A tethered underwater vehicle of about 110 kg stands on two side plates, which also guard it against rocks and the boat. This is the port one; 240 are needed a year.

Positions run from amidships at skid level, x aft and z up, in mm.

- It ties together the edges of a deck (z 298 to 318, x -478 to 478, interrupted from -103 to 87) and a floor (z 20 to 40, x -470 to 452), and the ends of two cross battens 60 wide (z 0 to 20, centred at x -7 and 376). All are plastic and 510 wide.
- The vehicle may be 550 wide over both plates.
- A float lies behind it above the deck. Before its edge is rounded, its side is 489 high amidships and falls to about 411 at the stern; the plate stays below that.
- Two sideways thrusters need openings about 124 across, at (-163, 165) and (246, 115).
- It slides over stones in sea water and must add no weight there.

Deck and vehicle widths leave 20 mm a side, so the plate is 20 mm HDPE sheet. It floats, slides and doesn't corrode. It is routed from the outer face, which also gets a 2 mm round on its edges.

The plate is 980 long, about 11 beyond the deck at each end. Its top is an arc of 1,500 radius, 480 high, which follows the float's edge from below. The lower corners have a 72 radius, to ride over stones.

Windows leave a truss of bars, most of them 27 mm wide. The forward jet is clear, and a bar cuts about 5 mm into the edge of the aft one. Solid strips stay where the screws go: 33 high at the deck and at least 48 high at the bottom. Twelve countersunk M5 hold the deck, fourteen the floor and four the battens, with their heads flush so that nothing catches or adds width. Four more 5.5 mm holes and two of 4.5 are drilled as well.

The model, in build123d:

```python
"""Port plate, drawn flat: x is aft as in the brief, y is the brief's z, and z runs outboard from the inner face."""

import math
from functools import cache
from build123d import *

X, Y, Z = Vector(1, 0, 0), Vector(0, 1, 0), Vector(0, 0, 1)
SIDES = (-1, 1)  # port, starboard; the bow is at -x
DOWN = (Align.CENTER, Align.CENTER, Align.MAX)
CLEAR = {3: 3.4, 4: 4.5, 5: 5.5, 6: 6.6, 8: 9, 14: 15}


def at(point, way=Z, x=None):
    """A place whose z points along way. A screw set there goes in against way."""
    return Plane(origin=point, x_dir=x, z_dir=way).location


def own(piece, places):
    """The places as the piece that stands at that place sees them."""
    return [piece.inverse() * p for p in places]


def polar(radius, angle):
    return Vector(radius * math.cos(math.radians(angle)), radius * math.sin(math.radians(angle)))


LENGTH, WIDTH, SHEET = 980, 550, 20
INNER = WIDTH / 2 - SHEET
PLATE_HIGH, ARCH_R, ARCH_RAIL, STERN_LEAN = 480, 1500, 35, 13
BOW_R, STERN_R, SKID_R, WINDOW_R, EDGE_R = 150, 80, 72, 3.2, 2
UPPER_FIELD = (-425, 430, 326, 28)  # from x, to x, sill, end radius
LOWER_FIELD = (-465, 459, 48, 293, 46)  # from x, to x, sill, head, corner radius
TRUSS, VEE_X, VEE_FOOT, VEE_LEAN = 27, (-208, 187), 7, 30
LOWER_BARS = [(-349, -320), (-110, 12), (131, 20), (309, 338)]  # x at the sill and at the head
CROSS_BAR, STEP_BAR = (133, 165), (-201, 72)
FLOOR_Z, DECK_Z = 20, 298
SCREW_PITCH = 68
DECK_ROW = [x + SCREW_PITCH * i for x in (-451, 107) for i in range(6)]
FLOOR_ROW = [-450 + SCREW_PITCH * i for i in range(14)]
BATTEN_X = (-7, 376)
SPARE_X = (-383, 277)
BATTEN_PAIR = 18
POST_HOLES = [(468, 60), (470, 100)]
PORT_PLATE = at((0, -INNER, 0), -Y, X)


def side_row(xs, z, sides=SIDES):
    return [at((x, s * WIDTH / 2, z), s * Y) for s in sides for x in xs]


def plate_screws(sides=SIDES):
    pairs = [x + k * BATTEN_PAIR for x in BATTEN_X for k in (-1, 1)]
    return side_row(DECK_ROW, DECK_Z + SHEET / 2, sides) + side_row(FLOOR_ROW, FLOOR_Z + SHEET / 2, sides) + side_row(pairs, SHEET / 2, sides)


def drill(places, d, depth):
    with Locations(*places):
        Cylinder(d / 2, depth, align=DOWN, mode=Mode.SUBTRACT)


def sink(places, d, depth):
    """A clearance hole, countersunk for ISO 10642."""
    drill(places, CLEAR[d], depth)
    with Locations(*places):
        Cone(d / 2, 1.12 * d, 0.62 * d, align=DOWN, mode=Mode.SUBTRACT)


def outline(corners, radius=0):
    with BuildSketch() as shape:
        with BuildLine():
            Polyline([tuple(c) for c in corners], close=True)
        make_face()
        if radius:
            fillet(shape.vertices(), radius)
    face = shape.face()
    return face if face.normal_at().Z > 0 else -face


def bar(a, b, wide):
    """A strip of a sketch along a to b, running on past both."""
    a, b = Vector(a), Vector(b)
    with Locations((a + b) / 2):
        Rectangle((b - a).length + 2 * wide, wide, rotation=math.degrees(math.atan2((b - a).Y, (b - a).X)), mode=Mode.SUBTRACT)


def corners(sketch):
    """The vertices at which an outline turns sharply."""
    ends = [(e @ t, e % t) for e in sketch.edges() for t in (0, 1)]
    meeting = lambda v: [way for p, way in ends if (p - Vector(v)).length < 1e-4]
    return [v for v in sketch.vertices() if len(m := meeting(v)) == 2 and m[0].cross(m[1]).length > 0.05]


@cache
def make_port_plate():
    half = LENGTH / 2
    arch = (0, PLATE_HIGH - ARCH_R)
    with BuildSketch() as upper:
        with Locations(arch):
            Circle(ARCH_R - ARCH_RAIL)
        start, end, sill, radius = UPPER_FIELD
        add(outline([(start, sill), (end, sill), (end, PLATE_HIGH), (start, PLATE_HIGH)]), mode=Mode.INTERSECT)
        fillet(corners(upper), radius)
        for x in VEE_X:
            for s in (-1, 1):
                foot = Vector(x + s * VEE_FOOT, sill)
                bar(foot, foot + polar(PLATE_HIGH - sill, 90 - s * VEE_LEAN), TRUSS)
        fillet(corners(upper), WINDOW_R)
    with BuildSketch() as lower:
        start, end, sill, head, radius = LOWER_FIELD
        add(outline([(start, sill), (end - STERN_LEAN / 2, sill), (end, head), (start, head)], radius))
        for low, high in LOWER_BARS:
            bar((low, sill), (high, head), TRUSS)
        legs = lambda z: [low + (high - low) * (z - sill) / (head - sill) for low, high in LOWER_BARS]
        add(outline([(legs(z)[k], z) for z, k in zip((*CROSS_BAR, *CROSS_BAR[::-1]), (1, 1, 2, 2))]), mode=Mode.SUBTRACT)
        add(outline([(legs(0)[0], 0), (STEP_BAR[0], 0), STEP_BAR, (legs(STEP_BAR[1])[0], STEP_BAR[1])]), mode=Mode.SUBTRACT)
        fillet(corners(lower), WINDOW_R)
    with BuildPart() as p:
        with BuildSketch() as side:
            with Locations(arch):
                Circle(ARCH_R)
            add(outline([(-half, 0), (half - STERN_LEAN, 0), (half + 5, PLATE_HIGH + 1), (-half, PLATE_HIGH + 1)]), mode=Mode.INTERSECT)
            fillet(ShapeList(corners(side)).group_by(Axis.Y)[0], SKID_R)
            fillet(ShapeList(corners(side)).sort_by(Axis.X)[0], BOW_R)
            fillet(corners(side), STERN_R)
            add([upper.sketch, lower.sketch], mode=Mode.SUBTRACT)
        extrude(amount=SHEET)
        fillet(p.edges().group_by(Axis.Z)[-1], EDGE_R)
        sink(own(PORT_PLATE, plate_screws([-1])), 5, SHEET)
        drill(own(PORT_PLATE, side_row([x + k * BATTEN_PAIR for x in SPARE_X for k in (-1, 1)], SHEET / 2, [-1])), CLEAR[5], SHEET)
        drill([Pos(x, z, SHEET) for x, z in POST_HOLES], 4.5, SHEET)
    return p.part


result = make_port_plate()
```
